A small servo in a robot's wrist drives a toothed belt. This part fixes the motor in the wrist's casting and lets a fitter tension the belt.

Datum: the motor's axis at its mounting face; x towards the driven pulley, y up.
- Motor: flange 60 mm square and 7 mm thick, 50 mm spigot 3 mm high, clearance holes for M4 × 12 on a 70 mm circle at 45°. It hangs into an opening in the casting.
- The opening's edge lies 35 mm away in x and 33 mm up. Beyond it the casting is flush with the motor's face and has M4 threads at (−18, 43), (18, 43) and (44, 0).
- No support below. Another motor's mount begins 45 mm away in −x.
- The belt's pulley starts 8.5 mm in front of the face.
- Belt pull stays under 150 N; adjustment of at least 1.5 mm each way.
- 100 a year.

The casting offers support on two sides only, so the plate is a 62 mm wide rectangle drawn up to y = 50, with one ear out to x = 53. It stops 31 mm behind the axis, clear of the other motor's mount.

Three slots, 4.5 mm wide, let the whole plate slide 2 mm either way along the belt. The fitter pulls the motor back and tightens three screws. Slotting the motor's own flange isn't possible, and an idler would need room that isn't there.

S235, 4 mm thick, gives the motor's M4 screws a full diameter of thread, which aluminium this thin would hold less well. It also leaves 4.5 mm to the pulley. At 150 N bending hardly counts.

The 50.4 mm hole clears the spigot. The piece is laser-cut flat, tapped in a jig and blackened.

The model, in CadQuery:

```python
"""J5 plate. Slotted, to tension the belt"""

import cadquery as cq

MOTOR_PLATE_T = 4
PLATE_EARS = ((-18, 43), (18, 43), (44, 0))

side, spigot, pcd, m = 60, 50, 70, 4
x = PLATE_EARS[2][0]

ear = (
    cq.Workplane("XY")
    .box(x + 9, 18, MOTOR_PLATE_T, centered=(False, True, False))
    .edges("|Z")
    .fillet(4)
)

holes = (
    cq.Workplane("XY")
    .circle((spigot + 0.4) / 2)
    .polarArray(pcd / 2, 45, 360, 4)
    .circle(m / 2)
    .extrude(MOTOR_PLATE_T)
)

slots = (
    cq.Workplane("XY")
    .pushPoints(PLATE_EARS)
    .slot2D(8.5, 4.5)
    .extrude(MOTOR_PLATE_T)
)

plate = (
    cq.Workplane("XY")
    .box(side + 2, side / 2 + 1 + 50, MOTOR_PLATE_T, centered=(True, False, False))
    .translate((0, -side / 2 - 1, 0))
    .edges("|Z")
    .fillet(4)
    .union(ear)
    .cut(holes)
    .cut(slots)
)

result = plate
```
